- Holds a water nozzle in front of a saw blade and feeds it. For a blade change it is swung 70° forward by hand, and must come back to the same place.
- Datum: the blade's centre; x right, y rearward, z up.
- Blade cover: side face at x 45, front face at y -14, from z 6 to 42.
- Pivot: a 5 mm shoulder screw in the side face at y 4, z 33. Its shoulder is 8 mm long and also takes a 0.5 mm spring washer.
- Stop pin: 3 mm thick, 6 mm proud of the side face at y -3, z 37.9.
- Nozzle: upright 6 mm stainless tube at x 38, y -20, ending at z 10.
- Supply: 3 bar through an M5 elbow on the front.
- Handle: 3 mm stainless rod, entering from the front at x 47, z 14.
- The next blade's cover begins at x 65.
- Deionised water and grit.
- 300 a year.

One piece has to be hinge, stop and water passage. I mill it from 304, which stands deionised water and lets the nozzle and handle be soldered in.

A plate 7.4 mm thick, ±0.05 mm, lies on the cover's side. On the screw's 8 mm shoulder this leaves the 0.5 mm washer a gap of 0.55 to 0.65 mm to spring in, and the washer's friction holds the arm where it is left. A 7.5 mm plate would press the washer quite flat: it would have no travel left, and the screw would clamp any plate that came out over 7.5 mm, so that the arm wouldn't swing. The pivot bore is 5.1 mm.

From the plate, a foot turns in front of the cover. Its rear face meets the cover at y -14, which fixes the nozzle's working position. A curved slot, 3.2 mm wide at 8.5 mm from the pivot, runs on the pin and ends the swing at 70°. It goes on 2.7° past the shut position, so there the foot touches first, not the pin.

The foot is 14 mm deep, enough for a 6.1 mm socket, 8 mm deep, with about 3 mm of metal behind it. A 3 mm hole rises from the socket and meets a 2.5 mm hole behind the M5 port, so no pipe is needed between them.

CAD program (CadQuery, mm):

```python
"""Nozzle arm."""

import math
import cadquery as cq

PORT_D = 5
NOZZLE_PIVOT, BLADE_COVER_HALF = (4, 33), 45
NOZZLE_SWING, NOZZLE_STOP_R, NOZZLE_STOP_ANGLE = 70, 8.5, 145

NOZZLE_X = 38
NOZZLE_D = 6
FRONT_NOZZLE_Y = -20
FRONT_PORT = (NOZZLE_X, -28, 15)

NOZZLE_ARM_T, NOZZLE_ARM_BORE = 7.4, 5.1  # thickness ±0.05, so that the washer can spring on the screw's 8 mm shoulder
STOP_SLOT_W = 3.2


def polar(r, angle):
    """A point at an angle in degrees around the pivot."""
    return (r * math.cos(math.radians(angle)), r * math.sin(math.radians(angle)))


outer = BLADE_COVER_HALF + NOZZLE_ARM_T

arm = (
    cq.Workplane("YZ", origin=(BLADE_COVER_HALF, 0, 0))
    .polyline([(-28, 2), (-14, 2), (-14, 24), (13, 24), (13, 44), (-28, 44)])
    .close()
    .extrude(NOZZLE_ARM_T)
    .edges("|X and (>Y or >Z)")
    .fillet(8)
    .edges("|X")
    .edges(cq.selectors.NearestToPointSelector((BLADE_COVER_HALF + NOZZLE_ARM_T / 2, -14, 24)))
    .fillet(3.5)
)
arm = arm.union(
    cq.Workplane("XY", origin=(31, -28, 2)).box(outer - 31, 14, 18, centered=False)
)

pivot = cq.Workplane("YZ", origin=(BLADE_COVER_HALF, *NOZZLE_PIVOT))
arm = arm.cut(pivot.circle(NOZZLE_ARM_BORE / 2).extrude(NOZZLE_ARM_T))

# for the stop pin
start = NOZZLE_STOP_ANGLE - 2
end = start + NOZZLE_SWING + 1.3
middle = (start + end) / 2
r_in, r_out = NOZZLE_STOP_R - STOP_SLOT_W / 2, NOZZLE_STOP_R + STOP_SLOT_W / 2
stop_slot = (
    cq.Workplane("YZ", origin=(BLADE_COVER_HALF, *NOZZLE_PIVOT))
    .moveTo(*polar(r_out, start))
    .threePointArc(polar(r_out, middle), polar(r_out, end))
    .tangentArcPoint(polar(r_in, end), relative=False)
    .threePointArc(polar(r_in, middle), polar(r_in, start))
    .tangentArcPoint(polar(r_out, start), relative=False)
    .close()
    .extrude(NOZZLE_ARM_T)
)
arm = arm.cut(stop_slot)

arm = (
    arm.copyWorkplane(cq.Workplane("YX", origin=(NOZZLE_X, FRONT_NOZZLE_Y, 2)))
    .cboreHole(3, NOZZLE_D + 0.1, 8, 14.5)
    .copyWorkplane(cq.Workplane("XZ", origin=FRONT_PORT))
    .cboreHole(2.5, PORT_D, 6, 8)
    .copyWorkplane(cq.Workplane("XZ", origin=(47, -28, 14)))
    .hole(3.1, 9)
)

result = arm
```
